Please design the upper skin of a drone's left inner wing panel. Measure outward from the root face and forward from the straight trailing edge.

The panel is 309 mm long. Its chord is 274 mm at the root and 243 mm at the outer end, with a Clark Y section that rises about 26 mm above the chord line at the root. The lower skin meets it at the leading and trailing edges. Ribs, a spar and foam cores support it from below and leave strips up to 25 mm wide unbacked.

Two latch buttons of 8.9 mm come up through it, square to the chord plane: one 11 mm out and 193 mm forward, the other 298 mm out and 182 mm forward. A thumb presses them 1.5 mm.

At 3 g and 45 °C the skin carries about 7 MPa of compression. It sees sun and rain. One per aircraft, 120 aircraft a year; laminating is not available.

Buckling sets the thickness. A strip 25 mm wide in 1 mm ASA, at 2,000 MPa stiffness, buckles at 3.6 × 2,000 × (1/25)² = 11.5 MPa, against 7 MPa carried. At 0.7 mm it would buckle at 5.6 MPa, so I keep 1 mm.

The shape is shallow, about 26 mm over a 274 mm chord, and open below. Vacuum forming suits it: one simple tool serves 120 pieces a year, where an injection mould of this size would not pay. ASA stands sunlight, and white paint keeps it cooler.

After forming, the skin is trimmed along the plane where it meets the lower skin and at both ends. Each edge stands back 0.075 mm, half a glue line, so that the lower skin meets it with room for adhesive. The two ends get none: there the panel unplugs from its neighbours, and the same 0.075 mm keeps the skin clear of them.

Two holes of 10.5 mm clear the buttons by 0.8 mm all round. That leaves room for scatter in forming and bonding, so a button never jams on the skin.

The model, in CadQuery:

```python
"""Left inner upper skin.

x runs outward from the aircraft's middle, with the root face at x = 103; y runs aft, with the trailing edge at y = 182; z runs up from the chord plane.
"""

import cadquery as cq

BOND = 0.15  # glue line
TRIM = BOND / 2  # each rim and end of a formed shell stands back by half a glue line
SKIN = 1
ROOT_X, JOINT_X, TIP_X = 103, 412, 1150
ROOT_LE, TIP_LE, WING_TE = -92, 14, 182
TE_LAND = 2
CLARK_Y = [(0, 0), (0.003, 0.04), (0.12, 0.105), (0.45, 0.1155), (0.7, 0.063)]  # upper side
ROOT_LATCH_Y, OUTER_LATCH_Y = -11, 0
BUTTON_X = 11
BUTTON_HOLE = 10.5


def foil_side(le, te, inset, count=12):
    """The upper side of the airfoil as (y, z), inset from its skin: the curved part from the leading edge, then the end of the straight flank."""
    chord = te - TE_LAND - le - SKIN
    points = [(le + inset, 0)]
    for k in range(1, count + 1):
        row, t = [cq.Vector(*pole) * chord for pole in CLARK_Y], k / count
        while len(row) > 2:
            row = [a + (b - a) * t for a, b in zip(row, row[1:])]
        along = (row[1] - row[0]).normalized()
        point = row[0] + (row[1] - row[0]) * t + cq.Vector(-along.y, along.x) * (SKIN - inset)
        points.append((le + SKIN + point.x, point.y))
    (y, z), fall = points[-1], CLARK_Y[-1][1] / (1 - CLARK_Y[-1][0])
    end = min(te, y + z / fall)
    return points + [(end, z - fall * (end - y))]


def wing_section(x):
    le = ROOT_LE + (TIP_LE - ROOT_LE) * (x - ROOT_X) / (TIP_X - ROOT_X)
    out, inner = (foil_side(le, WING_TE, inset) for inset in (0, SKIN))
    steps = list(range(len(out) - 1))
    return (
        cq.Workplane("YZ", origin=(x, 0, 0))
        .spline(out[:-1], parameters=steps)
        .lineTo(*out[-1])
        .lineTo(WING_TE, 0)
        .lineTo(*inner[-1])
        .lineTo(*inner[-2])
        .spline(inner[-2::-1], parameters=steps)
        .close()
        .val()
    )


skin = cq.Workplane(obj=cq.Solid.makeLoft([wing_section(ROOT_X), wing_section(JOINT_X)], True))

# What is kept of a formed shell whose rim lies at z = 0.
front = ROOT_LE - 10
kept = cq.Workplane("XY", origin=(ROOT_X + TRIM, front, TRIM)).box(
    JOINT_X - ROOT_X - 2 * TRIM, WING_TE - TRIM - front, 200 - TRIM, centered=False
)

buttons = (
    cq.Workplane("XY", origin=(0, 0, 16))
    .pushPoints([(ROOT_X + BUTTON_X, ROOT_LATCH_Y), (JOINT_X - BUTTON_X, OUTER_LATCH_Y)])
    .circle(BUTTON_HOLE / 2)
    .extrude(14)
)

result = skin.intersect(kept).cut(buttons)
```
